A small gear motor turns a robot's camera through a worm. It needs a watertight can that carries it on the side of the worm's box. Measure from the box's boss face, outward positive.

The boss has an M25 × 1 thread 8 mm deep and a recess for an O-ring 25 × 1. The worm's bush ends at −8 mm. The motor's face must lie at −3 mm, looking into the box. The motor is 22 mm across and 48 long, with an encoder 20 × 10 and a plug behind; it has a pilot 12 × 2 and four M2.5 on a 17 mm circle.

The lead is plugged in after the can is screwed home. Then a cap slides over the can's open end. Its bore is 28.5 mm from 39 to 46 mm and 27 mm from 46 to 52 mm, where a step stops it, and two M4 set screws lock it at 42.5 mm.

Peak motor torque is about 0.5 N m. The robot works 5 m deep; we build 12 a year.

A can with everything on one axis is a lathe job: 6061 bar, turned, drilled for the motor and hard anodised.

The nose is 8 mm long, threaded M25 × 1, and reaches the worm's bush. A flange 30 mm across seats on the boss and covers the O-ring. Medium thread locker on the nose keeps the motor's torque from unscrewing the can. The motor sits on a 5 mm floor, its screws driven from the nose side with their heads sunk.

The body is 27 mm outside and 23 mm inside, and ends 52 mm out, so the motor's plug stands clear of the rim and can be reached. Near the end lie two grooves: one for an O-ring that seals in the cap's narrow bore, and one 4.2 mm wide and 0.5 mm deep for the set screws' points, which keeps the cap from sliding off.

The thin spot is the relief behind the thread, 23.7 mm over the 22.2 mm motor bore: 0.75 mm of wall. Even a 100 N knock 70 mm out bends it with only 24 MPa.

The part in CadQuery (millimetres):

```python
"""Pan motor can. Screws into the pan box by its nose, whose end is z = 0, before its lead is plugged in; the motor sits on its floor.
The boss face is z = 8. Sizes named _Y count from the robot's middle plane, 32 inside that face."""

import cadquery as cq

CLEAR = {2.5: 2.9, 3: 3.4, 4: 4.5, 5: 5.5}  # ISO 273 clearance holes
LEAD_IN = 0.5
RUN = 0.04
THIN_O_DEEP = 0.75
THIN_O_WIDE = 1.4
LAND_GAP, THREAD_RELIEF = 0.15, (1.3, 1.5)  # of a housing that screws in: its O-ring's land ends so far short of the groove's floor; the relief behind it is so much thinner, and so long
SET_GROOVE = 0.5  # depth of a groove for set screws' points
JAW_MOTOR = dict(d=22, long=48, boss=12, pcd=17, screw=2.5, shaft=4, out=11, flat=3.5, cut=8, socket=6.2)
QUICK_MOTOR = dict(JAW_MOTOR, tail=(20, 10))  # the same frame, with quicker gearing
MOTOR_BOSS_H = 2
SMALL_COUNTERBORE = 5  # for the heads of the 22 mm motors' screws, ISO 4762 M2.5
RELIEF_SCREW = 3.5
PAN_FACE_Y = 29
CAN_D = 27
CAN_END_Y = 84
CAN_CAP_Y = (71, 100)
CAN_RING_Y = 81.5


def groove(d, z, wide, deep):
    """The corners of a groove in an outside diameter, with z rising."""
    return (d, z - wide / 2), (d - 2 * deep, z - wide / 2), (d - 2 * deep, z + wide / 2), (d, z + wide / 2)


def neck_length(deep=THIN_O_DEEP):
    """From the shoulder of a housing that screws in to its thread."""
    return deep - LAND_GAP + THREAD_RELIEF[1]


def sealed_neck(d, shoulder, deep=THIN_O_DEEP):
    """The corners from a thread of d up to its shoulder: the relief, then a land of the full diameter, which is the inner wall of the O-ring's groove."""
    end, land, relief = shoulder - neck_length(deep), shoulder - deep + LAND_GAP, d - THREAD_RELIEF[0]
    return (d, end), (relief, end), (relief, land), (d, land), (d, shoulder)


PAN_NOSE_Y, PAN_NOSE_L = PAN_FACE_Y - 5, 8

floor, end, ring, screws = (y - PAN_NOSE_Y for y in (PAN_FACE_Y, CAN_END_Y, CAN_RING_Y, CAN_CAP_Y[0] + RELIEF_SCREW))
d = CAN_D - RUN

# The half section's corners, as (diameter, z)
corners = [
    (10.4, 0),
    (25 - 2 * LEAD_IN, 0),
    (25, LEAD_IN),
    *sealed_neck(25, PAN_NOSE_L),  # M25 x 1
    (30, PAN_NOSE_L),
    (30, PAN_NOSE_L + 2),
    (d, PAN_NOSE_L + 2),
    *groove(d, screws, 4.2, SET_GROOVE - RUN / 2),
    *groove(d, ring, THIN_O_WIDE, THIN_O_DEEP - RUN / 2),
    (d, end - LEAD_IN),
    (d - 2 * LEAD_IN, end),
    (23, end),
    (23, floor + 6),
    (22.2, floor + 6),
    (22.2, floor),
    (12.1, floor),
    (12.1, floor - MOTOR_BOSS_H - 0.1),
    (10.4, floor - MOTOR_BOSS_H - 0.1),
]
can = (
    cq.Workplane("XZ")
    .polyline([(diameter / 2, z) for diameter, z in corners])
    .close()
    .revolve(360, (0, 0, 0), (0, 1, 0))
)

# Counterbored holes for the motor's face screws, with their heads in the nose's end
can = (
    can.faces("<Z")
    .workplane(origin=(0, 0, 0))
    .polarArray(QUICK_MOTOR["pcd"] / 2, 45, 360, 4)
    .cboreHole(CLEAR[QUICK_MOTOR["screw"]], SMALL_COUNTERBORE, 2.5)
)

result = can
```
